A robot's cable harness rises through the middle of its lowest gearbox. This part keeps the two apart, and the grease in. Heights are above the floor, on the gearbox axis.

- The harness needs a clear round way of 45 mm and twists by 160 degrees either way.
- The part is held in a 56 mm hole in an iron deck, from 120 to 138 mm. The space below the deck is open.
- A gear with a 62 mm bore spins round it at about 750 rpm, above the deck.
- A lip seal for a 56 mm shaft, fixed in the turning column, runs on it from 263 to 271 mm.
- A foam plug fills the column's hole from 273 mm up.
- No load but the pull of the leads. Grease outside, dry inside.
- 300 a year.

The seal needs a hard-wearing, smooth, round land, so I choose C45 steel, turned and then ground on the outside. It is blackened against rust.

The bore is 50 mm, which leaves a wall of about 3 mm and 3 mm of air to the spinning gear. Both ends of the bore have 1 mm chamfers, because the leads twist against them.

The tube goes in from below. Its upper part is ground to 55.85 mm, so it slides through the 56 mm hole without scoring the seal land. Only the length in the deck is 56.06 mm and grips. A 59 mm collar, 4 mm high, stops against the underside of the deck and sets the height. The top ends at 272 mm, 1 mm past the seal and 1 mm short of the foam.

The part in CadQuery (millimetres):

```python
"""Base tube. Keeps the harness off the gears of axis 1."""

import cadquery as cq

GROUND_PRESS = 0.06

DECK_UNDER = 120
R1_Z = 140  # where the gripping diameter ends, 2 mm above its hole
TUBE1_D, TUBE1_BORE, TUBE1_COLLAR, TUBE1_TOP = 56, 50, 59, 272
TUBE1_LAND = TUBE1_D - 0.15  # h11, for the shaft seal


def tube1_profile():
    return [
        # bore, chamfered at both ends
        (TUBE1_BORE / 2 + 1, TUBE1_TOP),
        (TUBE1_BORE / 2, TUBE1_TOP - 1),
        (TUBE1_BORE / 2, DECK_UNDER - 3),
        (TUBE1_BORE / 2 + 1, DECK_UNDER - 4),
        # collar under the deck
        (TUBE1_COLLAR / 2, DECK_UNDER - 4),
        (TUBE1_COLLAR / 2, DECK_UNDER),
        # gripping diameter
        ((TUBE1_D + GROUND_PRESS) / 2, DECK_UNDER),
        ((TUBE1_D + GROUND_PRESS) / 2, R1_Z),
        # seal land, chamfered at the top
        (TUBE1_LAND / 2, R1_Z + 1),
        (TUBE1_LAND / 2, TUBE1_TOP - 1),
        (TUBE1_LAND / 2 - 1, TUBE1_TOP),
    ]


tube = cq.Workplane("XZ").polyline(tube1_profile()).close().revolve(360, (0, 0, 0), (0, 1, 0))

result = tube
```
